Battery support for a site machine, 200 a year. The battery weighs 14.5 kg and measures 220 mm wide, 260 deep and 170 high. It must stand low in the chassis, centred at x = 0, y = 188, where x is from the machine's middle and y from the cabinet's front.

What surrounds it:
- Two cross members, 40 mm wide and level on top, centred at y = 42 and 338.
- Four M10 bearing bolts come through them at x = ±52.5. Their heads are on top, and longer bolts can be had.
- Posts with inner faces at x = ±224.
- Two upright plates with inner faces at x = ±94, from y = 343 backwards.
- A hold-down strap with M6 screws at x = ±130, y = 230.

Allow three times the weight for bumps. The compartment is damp and open below.

The bearing bolts are in the right place already, so the tray lies on both cross members and is clamped under their heads. The battery fits between the two rows of heads.

I cut it from 2 mm galvanised sheet, which needs no coating in the damp compartment. The wide part is 440 mm, 4 mm clear of the posts, with 16 mm lips bent up at both sides to stiffen it. It ends at y = 302, well before the upright plates.

From there a neck narrows to 150 mm, passes between them and reaches the rear bolts. The battery's rear edge overhangs the wide part by 16 mm. The neck has no lips, but it is loaded close to its support: at three times the weight, 213 N x 16 mm on a 190 mm wide section gives about 27 MPa.

Two 8.75 mm holes take clinch nuts for the strap, so its screws go in from above.

CAD program (FreeCAD, mm):

```python
"""Battery tray."""

import FreeCAD as App
import Part
from FreeCAD import Vector

SIDES = (-1, 1)
CLEAR = {3: 3.4, 4: 4.5, 5: 5.5, 6: 6.6, 8: 9.0, 10: 11.0}
CLINCH = {4: (5.4, 7.9, 2), 6: (8.75, 11, 4)}  # self-clinching nuts: hole, body, height
TUBE = 40
PILLOW_BOLTS = 105
CROSS_Y = (42, 338)
TRAY_T, TRAY_W, TRAY_NECK_W, TRAY_L, TRAY_LIP = 2, 440, 150, 280, 16
STRAP_SCREW_X = 130
STRAP_Y = 230


def trough(half, y, z, r):
    """A block up to the lip's height, its two long bottom edges rounded."""
    block = Part.makeBox(2 * half, TRAY_L, TRAY_LIP - z, Vector(-half, y, z))
    edges = [e for e in block.Edges if abs(e.CenterOfMass.z - z) < 1e-4 and abs(e.CenterOfMass.x) > 1]
    return block.makeFillet(r, edges)


def drilled(x, y, d):
    return Part.makeCylinder(d / 2, TRAY_T + 2, Vector(x, y, -1))


x, front, back = TRAY_W / 2, CROSS_Y[0] - TUBE / 2, CROSS_Y[1] + TUBE / 2
tray = trough(x, front, 0, 2 * TRAY_T).cut(trough(x - TRAY_T, front, TRAY_T, TRAY_T))

neck, root = TRAY_NECK_W / 2, front + TRAY_L
corners = [(-neck - 20, root), (neck + 20, root), (neck, root + 15), (neck, back), (-neck, back), (-neck, root + 15)]
outline = Part.makePolygon([Vector(u, v, 0) for u, v in corners + corners[:1]])
tongue = Part.Face(outline).extrude(Vector(0, 0, TRAY_T))
tongue = tongue.makeFillet(5, [e for e in tongue.Edges if abs(e.CenterOfMass.y - back) < 1e-4 and abs(e.CenterOfMass.x) > 1])
tray = tray.fuse(tongue).removeSplitter()

holes = [drilled(s * PILLOW_BOLTS / 2, y, CLEAR[10]) for s in SIDES for y in CROSS_Y]
holes += [drilled(s * STRAP_SCREW_X, STRAP_Y, CLINCH[6][0]) for s in SIDES]

result = tray.cut(holes)
Part.show(result)
```
